In an air gripper, this part turns the piston's lift into the closing of two jaws, one to one. It sits on the shoulder of an 8 mm stem with an M5 stud 7 mm long. In the middle position, each jaw's 4 mm hardened pin lies 10 mm above that shoulder and 11 mm to its side. From there the piston rises 4 mm to shut the jaws and drops 2 mm to open them. It pushes with 294 N, all of which may fall on one pin if one finger touches first. Two fixed ribs, 35.1 mm apart, can guide it. The jaws' forks straddle it with 8.3 mm of width, and their roof is 15 mm above the shoulder at the top of the lift. 800 a year.

Equal travel means slots at 45 degrees, leaning outward toward the top, so that a rising wedge draws the pins in. They are 4.05 mm wide for the 4 mm pins.

Sliding under load calls for hard, smooth flanks: 42CrMo4, milled, hardened and ground. The slots are open at the top, so a grinding wheel can run through them. The price is that the outer horns stand free. With everything on one pin in the open position, its normal force is 416 N before friction. The neck below the slot, 3.7 by 8 mm, then sees about 275 MPa before the rib helps, which this steel takes.

The body is 35 mm wide, with 0.05 mm of play to each rib, and 8 mm thick for the forks. Its height of 14.5 mm keeps 0.5 mm to the roof. The outer 3 mm of the top are 2 mm lower. An M5 thread in the foot takes the stem.

The part in CadQuery (millimetres):

```python
"""Wedge."""

from math import cos, radians, sin, tan
import cadquery as cq

BOTH = (1, -1)
PITCH = {2.5: 0.45, 3: 0.5, 4: 0.7, 5: 0.8, 6: 1}
DRILL_POINT = 140
JAW_CLOSE = 4
WEDGE_T = 8
WEDGE_Y = 17.5
WEDGE_Z = 29.5
WEDGE_H = 14.5
HORN_H = 12.5
PIN_Y = 11
PIN_Z = 39.5
SLOT_W = 4.05


def tapped_hole(d, depth):
    """A blind tapped hole with its pilot, from the origin up."""
    pilot_r = round(d - PITCH[d], 1) / 2
    pilot_depth = depth + round(1.5 * PITCH[d] + 0.3, 1)
    tip = pilot_depth + pilot_r / tan(radians(DRILL_POINT / 2))
    return (
        cq.Workplane("XZ")
        .polyline([(0, 0), (d / 2, 0), (d / 2, depth), (pilot_r, depth), (pilot_r, pilot_depth), (0, tip)])
        .close()
        .revolve(360, (0, 0), (0, 1))
    )


G_STUD = 7
SLOT_END, SLOT_L = (PIN_Y - JAW_CLOSE - 0.3, PIN_Z - WEDGE_Z - JAW_CLOSE - 0.3), 15


def make_wedge():
    """Two slots at 45 degrees, open at the top for the grinding wheel: the jaws move as far as the piston, and close as it rises."""
    body = (
        cq.Workplane("YZ")
        .polyline([
            (-WEDGE_Y, 0), (WEDGE_Y, 0), (WEDGE_Y, HORN_H), (WEDGE_Y - 3, HORN_H),
            (WEDGE_Y - 3, WEDGE_H), (3 - WEDGE_Y, WEDGE_H), (3 - WEDGE_Y, HORN_H), (-WEDGE_Y, HORN_H),
        ])
        .close()
        .extrude(WEDGE_T / 2, both=True)
        .edges("|X and <Z")
        .fillet(1)
    )
    for s in BOTH:
        slot = (
            cq.Workplane("YZ")
            .center(
                s * (SLOT_END[0] + SLOT_L / 2 * cos(radians(45))),
                SLOT_END[1] + SLOT_L / 2 * sin(radians(45)),
            )
            .slot2D(SLOT_L + SLOT_W, SLOT_W, 90 - s * 45)
            .extrude(WEDGE_T, both=True)
        )
        body = body.cut(slot)
    return body.cut(tapped_hole(5, G_STUD + 1.2))


result = make_wedge()
```
